This housing hangs under a spraying drone, shields the spray valve and passes the hose's pull to the deck above.

Datum: the lower rim's plane and the centreline; y runs forward.
- Deck: underside at z = 178, with 3.2 mm holes at x = ±16, y = 15 and 80.
- A 50 mm tube runs fore and aft at z = 149 and must be gripped.
- Valve and fittings stand on the lid at y = 45, up to z = 92. The coil reaches back to y = 4. A 6 mm hose goes on up into the tube. Its fitting must be reachable by hand with the lid shut.
- Also inside: a radio switch, 36 x 26 x 12 mm, its 4 mm cable and an aerial with a 6 mm thread.
- Lid: 92 mm wide, from y = -65 to 68, with screw holes at x = ±41, y = -60, 0 and 62.
- A hatch, 38 x 44 mm, closes the way to the fitting, with 2.2 mm tapping screws at x = -3 and 27, z = 66 and 102.
- The hose pulls the lid down with 52 N at y = -15.
- Wet with solution. 40 a year.

Housing, tube clamps and deck feet in one piece save joints, and 40 a year don't pay for a mould. So it is printed in PA12.

Only the valve needs height. The body is 38 mm high, and a tower 68 mm wide rises to 120 mm round the valve. Walls are 1.4 mm, the tower's roof 2.5 mm. The fitting is reached through a 56 x 60 mm opening in the tower's rear wall, centred on x = 0 and from z = 50 to 110, because pushing the hose in and freeing it take thumb and forefinger, 50 mm deep. An opening of 22 x 28 mm, which would suit the brief's hatch, starts 1 mm to the right of the hose's axis and lets in one finger at most. So the hatch's designer is asked for a hatch of 64 x 76 mm instead of 38 x 44 mm, with its screws at x = ±27, z = 46 and 114, and a lip of 55.4 x 59.4 mm that fills the opening. The screw holes here are drawn to suit that hatch.

Two slit rings, 24 mm wide, grip the tube. The pull lies behind both, so the rear one carries 52 x 95 / 65 = 76 N. A slit ring would open under that, so a rib beside each runs from the tower to the deck. At its narrowest it is 9 x 10 mm and 29.5 mm off centre: 76 x 29.5 / 135 = 17 MPa in bending, which PA12 bears.

Threaded inserts take the deck and lid screws, which are undone for service.

The part in CadQuery (millimetres):

```python
"""Valve box."""

import cadquery as cq

M3_FREE = 3.4
LEAD_IN = 0.5
GROMMET_D = 8
SLIT_W = 1.5
DECK_Z = 236
LANCE_Z = 207
HOUSING_D = 50
BOX_BAND_YS = (15, 80)
BAND_W = 24
BAND_D = 55
BAND_SCREW_X = 16
BAND_EAR_X = -32
BAND_EAR_H = 5
BAND_FOOT, BAND_RIB = DECK_Z - LANCE_Z, 10
BOX_Z, BOX_X, BOX_BACK, BOX_FRONT, BOX_H, BOX_WALL = 58, 46, -65, 68, 38, 1.4
TOWER_X, TOWER_BACK, TOWER_FRONT, TOWER_H, TOWER_CHIN, TOWER_ROOF = 34, -5, 93, 120, (12, 52), 2.5
LID_SCREWS = [(x, y) for x in (-41, 41) for y in (-60, 0, 62)]
HATCH_AT = (0, 80)
HATCH_SCREWS = (54, 68)
BOX_PORT = (-24, -35)
BOX_WHIP = (-46, 22)
HOSE_Y = 45
FEED_HOLE = 11


def block(x0, x1, y0, y1, z0, z1):
    return cq.Workplane("XY").box(x1 - x0, y1 - y0, z1 - z0, centered=False).translate((x0, y0, z0))


def insert_seats(points, z, way, d=3, length=4):
    return (
        cq.Workplane("XY", origin=(0, 0, z))
        .pushPoints(points).circle((d + 1) / 2).extrude(way * length)
        .pushPoints(points).circle((d + 0.2) / 2).extrude(way * (length + 2.5))
    )


def add_band(body, y, z):
    """A slit ring round the tube, with ears for a pinch screw and a foot for the deck."""
    half = BAND_W / 2
    bore_r = HOUSING_D / 2
    ring = cq.Workplane("XZ", origin=(0, y, z)).circle(BAND_D / 2).extrude(half, both=True)
    foot = block(-BAND_SCREW_X - 4.5, BAND_SCREW_X + 4.5, y - 5, y + 5, z + 15, z + BAND_FOOT)
    ear = block(BAND_EAR_X - 4.5, -bore_r, y - 5, y + 5, z - BAND_EAR_H, z + BAND_EAR_H)
    bore = (
        cq.Workplane("XY", origin=(0, y, z))
        .polyline([
            (0, -half), (bore_r + LEAD_IN, -half), (bore_r, -half + LEAD_IN),
            (bore_r, half - LEAD_IN), (bore_r + LEAD_IN, half), (0, half),
        ])
        .close()
        .revolve(360, (0, 0, 0), (0, 1, 0))
    )
    slit = block(-BAND_D, 0, y - half, y + half, z - SLIT_W / 2, z + SLIT_W / 2)
    pinch = cq.Workplane("XY", origin=(BAND_EAR_X, y, z)).circle(M3_FREE / 2).extrude(BAND_EAR_H, both=True)
    seats = insert_seats([(-BAND_SCREW_X, y), (BAND_SCREW_X, y)], z + BAND_FOOT, -1)
    return body.union(ring).union(foot).union(ear).cut(bore).cut(slit).cut(pinch).cut(seats)


def box_room(inset):
    room = block(inset - BOX_X, BOX_X - inset, BOX_BACK + inset, BOX_FRONT - inset, 0, BOX_H - inset)
    room = room.edges("|Z").fillet(4 - inset)
    top = TOWER_H - TOWER_ROOF * (inset > 0)
    tower = (
        cq.Workplane("YZ")
        .polyline([
            (TOWER_BACK + inset, 0),
            (BOX_FRONT - inset, 0),
            (BOX_FRONT - inset, TOWER_CHIN[0] + inset / 3),
            (TOWER_FRONT - inset, TOWER_CHIN[1] + inset / 3),
            (TOWER_FRONT - inset, top),
            (TOWER_BACK + inset, top),
        ])
        .close()
        .extrude(TOWER_X - inset, both=True)
    )
    return room.union(tower)


HATCH_HOLES = [(HATCH_AT[0] + x * HATCH_SCREWS[0] / 2, HATCH_AT[1] + z * HATCH_SCREWS[1] / 2) for x in (-1, 1) for z in (-1, 1)]


def make_valve_box():
    box = box_room(0).cut(box_room(BOX_WALL))

    lid_posts = cq.Workplane("XY").pushPoints(LID_SCREWS).circle(8.4 / 2).extrude(BOX_H - 1)
    box = box.union(lid_posts).cut(insert_seats(LID_SCREWS, 0, 1))

    hatch = cq.Workplane("XZ", origin=(0, TOWER_BACK, 0)).pushPoints(HATCH_HOLES)
    box = box.union(hatch.circle(5.5 / 2).extrude(-7))
    hatch = cq.Workplane("XZ", origin=(0, TOWER_BACK, 0)).pushPoints(HATCH_HOLES)
    box = box.cut(hatch.circle(1.8 / 2).extrude(-6))
    box = box.cut(block(HATCH_AT[0] - 28, HATCH_AT[0] + 28, TOWER_BACK, TOWER_BACK + BOX_WALL, HATCH_AT[1] - 30, HATCH_AT[1] + 30))  # lets thumb and forefinger in to the fitting

    feed = cq.Workplane("XY", origin=(0, HOSE_Y, TOWER_H)).circle(FEED_HOLE / 2).extrude(-TOWER_ROOF)
    port = cq.Workplane("XY", origin=(*BOX_PORT, BOX_H)).circle(GROMMET_D / 2).extrude(-BOX_WALL)
    whip = cq.Workplane("YZ", origin=(-BOX_X, *BOX_WHIP)).circle(6.3 / 2).extrude(BOX_WALL)
    box = box.cut(feed).cut(port).cut(whip)

    for y in BOX_BAND_YS:
        box = box.union(block(-14, 14, y - BAND_W / 2, y + BAND_W / 2, TOWER_H - 1, TOWER_H + 7))
        box = box.union(block(BAND_SCREW_X, TOWER_X, y - BAND_RIB / 2, y + BAND_RIB / 2, TOWER_H - 1, DECK_Z - BOX_Z))  # takes the hose's pull past the slit ring
        box = add_band(box, y, LANCE_Z - BOX_Z)
    return box


result = make_valve_box()
```
